This crank bends a robotic thumb: a link from the drive pulls it round, and the thumb's first phalanx and a second link hang on it. It turns 60° between two cheeks 6.9 mm apart, on a 3.5 mm shaft, with which it must turn and whose flat lies toward the drive, 1.45 mm from its centre. From that shaft's axis, x toward the drive and y up, the drive's link is pinned at (7.2, 3.8), the thumb's link at (-5.9, 3.2), and the phalanx at (-8.4, -4.3). Both links are 2.7 mm thick, run in the middle plane and are bored to turn on 2 mm pins, 6 mm long. The phalanx straddles the crank with a fork 6.9 mm wide and holds its own 2 mm pin. Springs hold the roof of that fork on the round of the crank's own eye for the thumb's link, 2.2 mm from the pin's axis, which is the stop of the uncurled thumb. The drive's rack slides up and down past the crank, with its flat back 10.4 mm from the shaft's axis. The drive's link pulls with up to 100 N; phalanx and thumb link answer with about 90 N each. Twenty a year, used indoors.

Three pins round one shaft, two of them inside slots, make a shape that would need several set-ups to mill. Nylon powder printing makes it whole, lying flat, and only the round pivots are reamed.

The body is 6.4 mm thick, 0.25 clear of the cheeks and of the phalanx's fork on each side. Slots 3.2 mm wide take the links and leave an ear of 1.6 mm on each side of them. Each pin thus sits in double shear. The link pins are 6 mm long with 0.2 mm chamfers, and bear on 1.2 mm of each ear: 100 N gives 50 / (2 × 1.2) = 21 MPa under the pin, and 13 MPa in the net section of a 4.4 mm eye. The drive's ears are worked hardest in bending, at the slot's edge 3.4 mm from the pin: 50 × 3.4 / (1.6 × 4.4² / 6) = 33 MPa. Printed PA12 breaks at about 48 MPa, so one full pull leaves a margin of 1.45; how many full pulls the ears stand is still to be tested.

Link pins are pressed in, in holes 0.03 mm under size. The phalanx holds its own pin, so that hole is 0.03 mm over and runs.

A 7 mm hub surrounds the shaft, and webs fill in between it and the eyes. The D bore is 0.1 mm over size, for a bond.

As the rack stands, with a flat back, the eye for the drive's link can rub on it. It reaches √(7.2² + 3.8²) + 2.2 = 10.34 mm from the shaft's axis, which leaves 0.06 mm in mid-bend where printed parts need 0.25. The link's own eye, also 4.4 mm across and on the same pin, comes just as near, so cutting back the crank's ears alone wouldn't free the drive. The rack's designer is therefore asked, before the thumb is made, for a recess 0.2 mm deep and 6.9 mm wide over the top 3.5 mm of the rack's back; that leaves both eyes 0.26 mm and takes nothing off the ears.

The model, in CadQuery:

```python
"""Thumb crank. The shaft's axis stands at THUMB_KNUCKLE, (-17.6, 1.5), not at the origin; z = 0 is the middle plane."""

import math
import cadquery as cq

PLAY = 0.25  # a side, between printed pieces that slide
GLUE_GAP = 0.1
PIN = 2.0
FIT = 0.03  # a pivot's holes are reamed so much under its pin where that is pressed in, and over it where it runs
EYE_LEAD_IN = 0.15  # a pivot hole is printed with this
KEY = 3.5
KEY_FLAT = 1.45
CRANK_HALF = 3.2
THUMB_LINK_HALF = 1.35
SMALL_EYE = 4.4  # the drive's eye, and its link's, clear the rack only once its back has the recess asked for, 0.2 deep
THUMB_KNUCKLE = (-17.6, 1.5)
CRANK_PIN = (-10.4, 5.3)
THUMB_ROOT = (-26, -2.8)
THUMB_REST = 49.5
LOOP_ROOT = (7.3, 3)


def turned(point, angle):
    c, s = math.cos(math.radians(angle)), math.sin(math.radians(angle))
    return point[0] * c - point[1] * s, point[0] * s + point[1] * c


def step(point, length, angle):
    return point[0] + length * math.cos(math.radians(angle)), point[1] + length * math.sin(math.radians(angle))


def heading(a, b):
    return math.degrees(math.atan2(b[1] - a[1], b[0] - a[0]))


def carried(point, origin, angle):
    """A link's own point, with the link's origin at origin and turned by angle."""
    x, y = turned(point, angle)
    return origin[0] + x, origin[1] + y


def disc(diameter, centre, half):
    return cq.Workplane("XY").moveTo(*centre).circle(diameter / 2).extrude(half, both=True)


def bar(a, b, wide, half):
    return (
        cq.Workplane("XY", origin=((a[0] + b[0]) / 2, (a[1] + b[1]) / 2, 0))
        .slot2D(math.dist(a, b) + wide, wide, heading(a, b))
        .extrude(half, both=True)
    )


def d_shape(diameter, flat, centre, half, more=0.0):
    """A round section with a flat on its +x side."""
    r, x = (diameter + more) / 2, flat + more / 2
    y = math.sqrt(r**2 - x**2)
    return (
        cq.Workplane("XY", origin=(*centre, 0))
        .moveTo(x, -y)
        .lineTo(x, y)
        .threePointArc((-r, 0), (x, -y))
        .close()
        .extrude(half, both=True)
    )


def bore(diameter, half, centre):
    """A hole through a thickness of twice half, with a lead-in at both mouths."""
    r, lead = diameter / 2, EYE_LEAD_IN
    return (
        cq.Workplane("XZ", origin=(*centre, 0))
        .polyline([
            (0, -half),
            (r + lead, -half),
            (r, -half + lead),
            (r, half - lead),
            (r + lead, half),
            (0, half),
        ])
        .close()
        .revolve(360, (0, 0, 0), (0, 1, 0))
    )


THUMB_SLOT_HALF = THUMB_LINK_HALF + PLAY
LOOP_PIN = carried(LOOP_ROOT, THUMB_ROOT, THUMB_REST)

eyes = CRANK_PIN, LOOP_PIN, THUMB_ROOT
crank = (
    cq.Workplane("XY")
    .polyline([*eyes[:2], step(THUMB_KNUCKLE, 4.5, 185), THUMB_ROOT, step(THUMB_KNUCKLE, 3, 300)])
    .close()
    .extrude(CRANK_HALF, both=True)
    .union(disc(7, THUMB_KNUCKLE, CRANK_HALF))
)
for eye in eyes:
    crank = crank.union(bar(THUMB_KNUCKLE, eye, SMALL_EYE, CRANK_HALF))

crank = (
    crank
    .cut(bar(step(CRANK_PIN, 4, 100), step(CRANK_PIN, 8, 280), SMALL_EYE + 2, THUMB_SLOT_HALF))
    .cut(disc(SMALL_EYE + 2.2, LOOP_PIN, THUMB_SLOT_HALF))
    .cut(d_shape(KEY, KEY_FLAT, THUMB_KNUCKLE, CRANK_HALF, GLUE_GAP))
    .cut(bore(PIN - FIT, CRANK_HALF, CRANK_PIN))
    .cut(bore(PIN - FIT, CRANK_HALF, LOOP_PIN))
    .cut(bore(PIN + FIT, CRANK_HALF, THUMB_ROOT))
)

result = crank
```
